A cable harness leaves a robot's elbow on the joint's axis and must be led round the lower arm's hub to the forearm's side. Design the support that carries it; it turns with the forearm.

Datum: on the face of a milled pad on the forearm, 84 mm behind its front edge and at half its height; x toward the rear, y down, z outward.

- Pad threads: M8 at x = -38 and -64, y = ±28.
- Elbow axis: parallel to z, at x 258, y 220. The hub fills 185 mm round it, up to z 220 at the axis. Down the lower arm its side rises from there, to z 283 at 270 mm from the axis. The forearm turns 80 degrees down and 180 degrees back over the top, where the support comes to stand over that side.
- Three bought clamps, 86 x 30 mm and 66 high, each with two M6 screws 66 apart. Harness middles: x 33, y 0, z 196, running along z; x 238, y 0, z 337, running along x; x 333, y 157, z 337, rising toward the rear at 40 degrees to x.

Allow 100 N at any clamp in any direction. 400 a year.

Three clamps in two planes, above a hub that must pass underneath, suit one folded sheet. I use S235, 8 mm thick, cut by laser and folded twice with a 10 mm inside radius, then powder coated.

The foot is 78 x 90 mm and takes the four M8 screws. The web rises from it to 214 mm and holds the first clamp. A 60 mm wide neck goes on to z = 304 and folds into a bow toward the elbow. Its upper face lies 33 mm below the harness's middle, half a clamp's height. Its underside, at 296, passes the hub by 76 mm at the axis. With the forearm turned right back it stands over the lower arm's rising side, and clears that by only 13 mm.

The far clamp is the worst case: 100 N x 0.34 m = 34 N m on a neck of 60 x 8 mm gives 53 MPa. The clamp also lies 0.22 m to the side of the neck's middle, so the load twists the bow's root with 22 N m, 19 MPa in shear. Together that is 62 MPa, and S235 yields at 235.

The M6 threads are tapped straight into the 8 mm sheet, so no nuts are needed. The cut edges are broken 0.3 mm, because hands and cables touch them.

CAD program (CadQuery, mm):

```python
"""Harness bracket, built from the brief's datum and along its axes.

BRACKET_AT, BOW_FOOT and the places measured from the elbow's axis are in the robot's axes instead: x toward the rear, y outward, z up.
BRACKET_AT is the datum, from a point RISE above the elbow's axis in the robot's middle plane.
"""

import math
import cadquery as cq

RISE = 240
BREAK = 0.3  # the break on cut edges that a hand meets
CLEAR = {3: 3.4, 4: 4.5, 5: 5.5, 6: 6.6, 8: 9, 10: 11, 12: 13.5, 16: 17.5, 20: 22}
BRACKET_AT, BRACKET_WIDE, BRACKET_FOOT, BRACKET_HIGH, BRACKET_THICK = cq.Vector(-258, 128, -20), 90, 78, 214, 8  # the inner side of its web, on its pad
BRACKET_BEND = 10  # inside radius
BRACKET_SCREWS = [(-x, side * 28) for x in (38, 64) for side in (-1, 1)]
BOW_RADIUS, BOW_FOOT, BOW_ANGLE = 80, 385, 40  # the harness's bends; the y at which it leaves the elbow's axis, and its way from there, from the rear over the top
BOW_CLAMPS = (98, -20)  # the first from the axis; the x of the second
BOW_ROOT = (-90, -30)  # from the web's middle, downward: where the bow leaves the web and passes the harness
BUNDLE_CLAMP = (86, 30, 66)
BUNDLE_SCREWS = 66


def polar(r, angle, at=(0, 0)):
    return at[0] + r * math.cos(math.radians(angle)), at[1] + r * math.sin(math.radians(angle))


def outline(plane, points):
    """A closed wire through corners (a, b), from a sharp one; a third number rounds that corner."""
    spots = [cq.Vector(*p[:2]) for p in points]
    wire = plane.moveTo(*points[0][:2])
    for k in range(1, len(points)):
        here = spots[k]
        if len(points[k]) == 2:
            wire = wire.lineTo(here.x, here.y)
            continue
        r = points[k][2]
        back, ahead = (spots[k - 1] - here).normalized(), (spots[(k + 1) % len(spots)] - here).normalized()
        half = back.getAngle(ahead) / 2
        start, end = here + back * (r / math.tan(half)), here + ahead * (r / math.tan(half))
        middle = here + (back + ahead).normalized() * (r / math.sin(half) - r)
        wire = wire.lineTo(start.x, start.y).threePointArc((middle.x, middle.y), (end.x, end.y))
    return wire.close()


def sector(plane, angles, radii, at=(0, 0)):
    inner, outer = ([polar(r, a, at) for a in (angles[0], sum(angles) / 2, angles[1])] for r in radii)
    return plane.moveTo(*outer[0]).threePointArc(outer[1], outer[2]).lineTo(*inner[2]).threePointArc(inner[1], inner[0]).close()


def brushed(sheet, thick):
    """Breaks the cut edges of a folded sheet, on both sides."""
    rims = [edge for face in sheet.faces().vals() if 2 * face.Area() > thick * face.outerWire().Length() for edge in face.Edges()]
    return sheet.newObject([edge for edge in rims if sum(edge.isSame(other) for other in rims) == 1]).chamfer(BREAK)


BRACKET_CLAMP, BOW_TOP = BRACKET_HIGH - BUNDLE_CLAMP[1] / 2 - 3, BOW_FOOT + BOW_RADIUS - BUNDLE_CLAMP[2] / 2 - BRACKET_AT.y
BRACKET_KNEE, BOW_HIGH = BRACKET_BEND + BRACKET_THICK, BRACKET_AT.z + RISE  # the outside radius; the web's middle above the elbow's axis
BOW_SEATS = [(polar(BOW_CLAMPS[0], BOW_ANGLE), BOW_ANGLE), ((BOW_CLAMPS[1], BOW_HIGH), 180)]  # the clamps as (x, z) from the elbow's axis, and the harness's way in them


def on_bow(x, z, *corner):
    """A place measured from the elbow's axis."""
    return x - BRACKET_AT.x, BOW_HIGH - z, *corner


def by_clamp(k, ahead, beside, *corner):
    at, way = BOW_SEATS[k]
    return on_bow(*polar(beside, way + 90, polar(ahead, way, at)), *corner)


BRACKET_WEB = [(BRACKET_WIDE / 2, BRACKET_KNEE), (BRACKET_WIDE / 2, BRACKET_HIGH, 10), (BOW_ROOT[1], BRACKET_HIGH + 22, 6), (BOW_ROOT[1], BOW_TOP - BRACKET_KNEE),
               (BOW_ROOT[0], BOW_TOP - BRACKET_KNEE), (BOW_ROOT[0], BRACKET_HIGH + 16, 20), (-BRACKET_WIDE / 2, 150, 20), (-BRACKET_WIDE / 2, BRACKET_KNEE)]  # as (y, z)
BOW_PLATE = [(BRACKET_BEND, BOW_ROOT[0]), (BRACKET_BEND + 30, BOW_ROOT[0], 60), on_bow(50, 258, 80), on_bow(132, 160, 80), by_clamp(0, 17, -45, 20), by_clamp(0, -17, -45, 6), by_clamp(0, -17, 45, 6),
             on_bow(60, 174, 30), by_clamp(1, 20, 45, 20), on_bow(-150, BOW_HIGH - BOW_ROOT[1], 60), (BRACKET_BEND, BOW_ROOT[1])]

t, r, knee = BRACKET_THICK, BRACKET_BEND, BRACKET_KNEE

foot = cq.Workplane("XY", origin=(-BRACKET_FOOT, 0, 0)).box(BRACKET_FOOT - knee, BRACKET_WIDE, t, centered=(False, True, False))
foot_bend = sector(cq.Workplane("XZ"), (-90, 0), (r, knee), (-knee, knee)).extrude(BRACKET_WIDE / 2, both=True)
web = outline(cq.Workplane("YZ"), BRACKET_WEB).extrude(-t)
bow_bend = sector(cq.Workplane("XZ", origin=(0, BOW_ROOT[1], 0)), (90, 180), (r, knee), (r, BOW_TOP - knee)).extrude(BOW_ROOT[1] - BOW_ROOT[0])
bow = outline(cq.Workplane("XY", origin=(0, 0, BOW_TOP - t)), BOW_PLATE).extrude(t)

bracket = brushed(foot.union(foot_bend).union(web).union(bow_bend).union(bow), t)

# screws, clamp, bow clamps
screws = cq.Workplane("XY", origin=(0, 0, -1)).pushPoints(BRACKET_SCREWS).circle(CLEAR[8] / 2).extrude(t + 2)
clamp = (
    cq.Workplane("YZ", origin=(-t - 1, 0, 0))
    .pushPoints([(side * BUNDLE_SCREWS / 2, BRACKET_CLAMP) for side in (-1, 1)])
    .circle(6 / 2)
    .extrude(t + 2)
)
bow_clamps = (
    cq.Workplane("XY", origin=(0, 0, BOW_TOP - t - 1))
    .pushPoints([by_clamp(k, 0, side * BUNDLE_SCREWS / 2) for k in (0, 1) for side in (-1, 1)])
    .circle(6 / 2)
    .extrude(t + 2)
)

result = bracket.cut(screws).cut(clamp).cut(bow_clamps)
```
